- Piston of a gripper with a closing spring under it; air from above opens the jaws, air from below shuts them, at up to 6.5 bar.
- Datum: the housing's top face on the piston's axis, z up, jaws shut.
- Cylinder: Ø42 H7, ceiling at z = 21, the upper stop. Opening air enters from the side between z = 18.1 and 20.9.
- Lower stop: after 11.9 mm of travel, on the face at z = 0, which is free between Ø38.8 and Ø41.8.
- Rod: Ø11.94, end at z = 9.5, with an M6 thread. It alone guides the piston, and the joint must be airtight. Its bearing boss, Ø18, ends at z = -9.5.
- Spring: Ø34 outside, Ø26.4 inside; upper end at z = 17.5, pressing with 294 N there and 469 N after the travel.
- Made 1,500 times a year.

The spring has to end 3.5 mm below the ceiling, so the piston is a cup turned upside down over it. A roof 2.7 mm thick takes the spring, and a rim 6.6 mm high carries the quad ring. It is turned from 7075-T6 bar with all fitting diameters in one chucking, so the rim runs true to the rod's socket. The spring's cup is then milled.

The rod guides it, so the rim is 41.6 mm and leaves the bore to the seal. Its underside lands on the housing at the end of the travel.

On top, a 20 mm crown stands 0.8 mm up and meets the ceiling. The roof is only 37 mm across, so opening air runs round it and over it at once.

The stem holds the rod 6.5 mm deep, with an O-ring groove, and clears the boss by 0.6 mm when open. The wall between quad-ring groove and cup is 1.3 mm.

CAD program (CadQuery, mm):

```python
"""Piston. Cupped disc with a crown that lands on the ceiling and a stem that takes the rod; origin at the stem's end."""

from math import radians, tan
import cadquery as cq


class Bore:
    """A drilled or reamed hole: diameter, depth of the full diameter, chamfer at the mouth."""

    def __init__(self, d, depth, lead=0.3):
        self.d = d
        self.depth = depth
        self.lead = lead


STROKE = 10                     # of each jaw
WEDGE_ANGLE = 40                # from the piston's axis
LIFT = round(STROKE / tan(radians(WEDGE_ANGLE)), 3)     # of the piston
EDGE = 0.4                      # chamfer on outside edges
BLOCK_Z = 54.5
SPRING_SEAT_D = 35
ROD_BORE = 12                                           # H7
ROD_GLAND_D = 15.3
ROD_GLAND_W = 2.7
CYLINDER = Bore(42, 21, 0.5)                            # H7
WEDGE_Z = 14.5
WEDGE_H = 9
ROD_PLAY = 0.06
ROD_L = 40.5
PISTON_PLAY, DISC_H, PISTON_LEAD = 0.4, 6.6, 0.4
CROWN_D, CROWN_H = 20, 0.8
ROOF_D, ROOF_T = 37, 2.7                                # over the spring; the opening air runs round it
QUAD_GLAND_D, QUAD_GLAND_W = 37.6, 3.4
STEM_D, CUP_R = 20, 0.5                                 # the spring sits in a cup round the stem
SOCKET_PLAY, SOCKET_DEPTH = 0.03, 6.5                   # on the rod
PISTON_HEAD, PISTON_HOLE = Bore(11, 6.5), 6.6
ROD_D = ROD_BORE - ROD_PLAY
ROD_SOCKET = Bore(ROD_D + SOCKET_PLAY, SOCKET_DEPTH)
PISTON_D = CYLINDER.d - PISTON_PLAY
PISTON_Z = WEDGE_Z + WEDGE_H + ROD_L - ROD_SOCKET.depth
PISTON_H = BLOCK_Z + CYLINDER.depth - PISTON_Z
DISC_Z = BLOCK_Z + LIFT - PISTON_Z
ROOF_Z = PISTON_H - CROWN_H
CUP_Z = ROOF_Z - ROOF_T
QUAD_Z = DISC_Z + DISC_H / 2


r, top = PISTON_D / 2, DISC_Z + DISC_H
section = [
    (0, 0), (STEM_D / 2 - EDGE, 0), (STEM_D / 2, EDGE), (STEM_D / 2, CUP_Z), (SPRING_SEAT_D / 2, CUP_Z),
    (SPRING_SEAT_D / 2, DISC_Z + EDGE), (SPRING_SEAT_D / 2 + EDGE, DISC_Z),
    (r - PISTON_LEAD, DISC_Z), (r, DISC_Z + PISTON_LEAD), (r, top - PISTON_LEAD), (r - PISTON_LEAD, top),
    (ROOF_D / 2, top), (ROOF_D / 2, ROOF_Z - EDGE), (ROOF_D / 2 - EDGE, ROOF_Z), (CROWN_D / 2, ROOF_Z),
    (CROWN_D / 2, PISTON_H - EDGE), (CROWN_D / 2 - EDGE, PISTON_H), (0, PISTON_H),
]
piston = (
    cq.Workplane("XZ")
    .polyline(section).close()
    .revolve(360, (0, 0, 0), (0, 1, 0))
    .edges("%CIRCLE").filter(lambda e: abs(e.Center().z - CUP_Z) < EDGE)
    .fillet(CUP_R)
)

piston = (
    piston
    .faces("<Z").workplane(origin=(0, 0, 0)).hole(ROD_SOCKET.d, ROD_SOCKET.depth)
    .faces("<Z").edges(cq.selectors.RadiusNthSelector(0)).chamfer(ROD_SOCKET.lead)
    .faces(">Z").workplane(origin=(0, 0, 0)).cboreHole(PISTON_HOLE, PISTON_HEAD.d, PISTON_HEAD.depth)
    .faces(">Z").edges(cq.selectors.RadiusNthSelector(0)).chamfer(PISTON_HEAD.lead)
)

# glands for the quad ring and for the O-ring on the rod's end
quad_gland = (
    cq.Workplane("XY", origin=(0, 0, QUAD_Z - QUAD_GLAND_W / 2))
    .circle(PISTON_D).circle(QUAD_GLAND_D / 2)
    .extrude(QUAD_GLAND_W)
)
rod_gland = (
    cq.Workplane("XY", origin=(0, 0, (ROD_SOCKET.depth - ROD_GLAND_W) / 2))
    .circle(ROD_GLAND_D / 2)
    .extrude(ROD_GLAND_W)
)

result = piston.cut(quad_gland).cut(rod_gland)
```
